The outer link of a hand-swung jib crane carries its hoist 1,718 mm from the elbow's upright axis. There a 10 mm plate, centred on that distance, closes the link and holds the hoist's eye; a 6 mm plate closes the other end, 92 behind the axis at its outer face. The elbow's spindle, 90 across, is shrunk into the link and its reinforcing plates (H7/r6) and turns with them. It passes right through, with a head 110 across beneath and a ring 110 across on top that both need flat, square seats. Two 10 mm reinforcing plates lie inside round the spindle. The design load is 3,115 N at the eye, or 5.8 kN m at the elbow with the link's weight. A bought stop may be screwed on top, 500 from the axis, by four M8 on a 90 square. Build 150 a year for indoor use.

A closed box suits a link that is bent and now and then twisted, and stock tube needs only sawing. I choose S355, 139.7 square with a 6.35 wall. The spindle's seats set that size: spot faces 111 across need a flat that wide, and this tube has 114.3 between its corners. The next size down, 127, has 101.6.

Plain tube bends with 5.8e6 / 1.37e5 = 42 MPa, and the section across the 90 bore stays under 70 with the reinforcing plates.

It is sawn 1,799 long, from 86 behind the axis to 1,713 ahead, which leaves room for the two end plates. Bore and spot faces, 1 deep, are cut after welding, so that they are square to each other. The bore is held to H7, 90.000 to 90.035, to grip the shrunk spindle. The stop's four M8 threads are tapped through the top wall. A 6 mm hole under the tip drains the tube.

The part in FreeCAD (millimetres):

```python
"""Arm."""

import FreeCAD as App
import Part
from FreeCAD import Vector

IN = 25.4
SPAN = 3658
ELBOW_X = 1940
ARM_W = ARM_H = 5.5 * IN
TUBE_WALL, END_T = IN / 4, 6
TUBE_R = 2 * TUBE_WALL
SPOT_DEPTH, SPOT_PLAY = 1, 1  # faces cut square to the bore, for a spindle's head and neck ring
ARM_TAIL = 92
VENT_D = 6
VENT_BACK = 40
STOP_AT, STOP_SQUARE, STOP_TAP = 500, 90, 8  # from the elbow: four M8 in the arm's top take the foot of the optional stop
CLEVIS_T = 10
ELBOW_NECK = 110
ELBOW_HOLE = 90  # in the arm, which sits on the spindle's head
ARM_L = SPAN - ELBOW_X
ARM_ENDS = END_T - ARM_TAIL, ARM_L - CLEVIS_T / 2


def stop_places():
    return [Vector(STOP_AT + along * STOP_SQUARE / 2, side * STOP_SQUARE / 2, 0) for along in (-1, 1) for side in (-1, 1)]


def rounded_bar(w, h, r, start, end):
    bar = Part.makeBox(end - start, w, h, Vector(start, -w / 2, -h / 2))
    return bar.makeFillet(r, [e for e in bar.Edges if e.BoundBox.XLength > (end - start) / 2])


def box_tube(neck, hole, w, h, wall, start, end):
    """Bored and spot-faced at the origin for its spindle."""
    tube = rounded_bar(w, h, TUBE_R, start, end)
    tube = tube.cut(rounded_bar(w - 2 * wall, h - 2 * wall, TUBE_R - wall, start, end))
    tube = tube.cut(Part.makeCylinder(hole / 2, 2 * h, Vector(0, 0, -h)))
    for z in (h / 2, -h / 2):
        tube = tube.cut(Part.makeCylinder((neck + SPOT_PLAY) / 2, 2 * SPOT_DEPTH, Vector(0, 0, z - SPOT_DEPTH)))
    return tube


arm = box_tube(ELBOW_NECK, ELBOW_HOLE, ARM_W, ARM_H, TUBE_WALL, *ARM_ENDS)
holes = [Part.makeCylinder(VENT_D / 2, 4 * TUBE_WALL, Vector(ARM_L - VENT_BACK, 0, -ARM_H / 2 - 2 * TUBE_WALL))]
for place in stop_places():
    holes.append(Part.makeCylinder(STOP_TAP / 2, 4 * TUBE_WALL, place + Vector(0, 0, ARM_H / 2 - 2 * TUBE_WALL)))  # tapped M8

result = arm.cut(holes)
Part.show(result)
```
